At each end of a stone router's two guideways, a plate holds the fixed end of the bellows and closes the way behind a removable sheet cap. From the cap's middle and lower edge, the cap is 172 mm wide and 288.5 mm high inside, with one upper corner folded to a 1.5 mm radius and the other welded, and slides on over the plate; the bellows' steel frame is 4 mm thick and has M4 threads at x = -37.5 and 52.5, z = 258. The plate stands on the end of a welded steel shelf 170 mm wide with its top at z = 150, sees spray and only the pull of the cloth, and 480 are needed a year.

The plate fills the cap's section and carries almost no load, so 4 mm S235 is enough to weld to the shelf without much distortion and to give the screws a firm seat. It is laser-cut flat.

It is 170 mm wide and 287.5 mm high, which leaves 1 mm of play to the cap on both sides and at the top. The upper corners have a 3 mm radius to pass the fold and the weld inside the cap. Two 4.5 mm holes match the frame's threads, and the screws go in from outside, so this end of a torn bellows comes free once the cap is off. At this size the plate can be tumbled, which takes the laser's burr off all edges at once.

The model, in CadQuery:

```python
"""Way end."""

import cadquery as cq

CLEARANCE = {4: 4.5, 5: 5.5, 6: 6.6, 8: 9, 10: 11, 12: 13.5}

SIDE_BEAM = (150, 150, 6)
BED_IN, BED_BOTTOM = 800, 540
WAY_X = BED_IN + SIDE_BEAM[0] / 2
COVER_T = 1.5
CAP_WIDTH = 175
CAP_HEIGHT = 290
CAP_IN = 780
CAP_X = CAP_IN + CAP_WIDTH / 2
WAY_END_T = 4
CAP_PLAY = 1
Y_BELLOWS_SCREWS = [(-45, 798), (45, 798)]

CAP_INSIDE = CAP_WIDTH / 2 - COVER_T
WAY_END_HOLES = [(x + WAY_X - CAP_X, z - BED_BOTTOM) for x, z in Y_BELLOWS_SCREWS]

holes = (
    cq.Workplane("XZ")
    .pushPoints(WAY_END_HOLES)
    .circle(CLEARANCE[4] / 2)
    .extrude(WAY_END_T, both=True)
)

plate = (
    cq.Workplane("XZ")
    .rect(2 * (CAP_INSIDE - CAP_PLAY), CAP_HEIGHT - COVER_T - CAP_PLAY, centered=(True, False))
    .extrude(WAY_END_T / 2, both=True)
    .edges("|Y and >Z")
    .fillet(3)
    .cut(holes)
)

result = plate
```
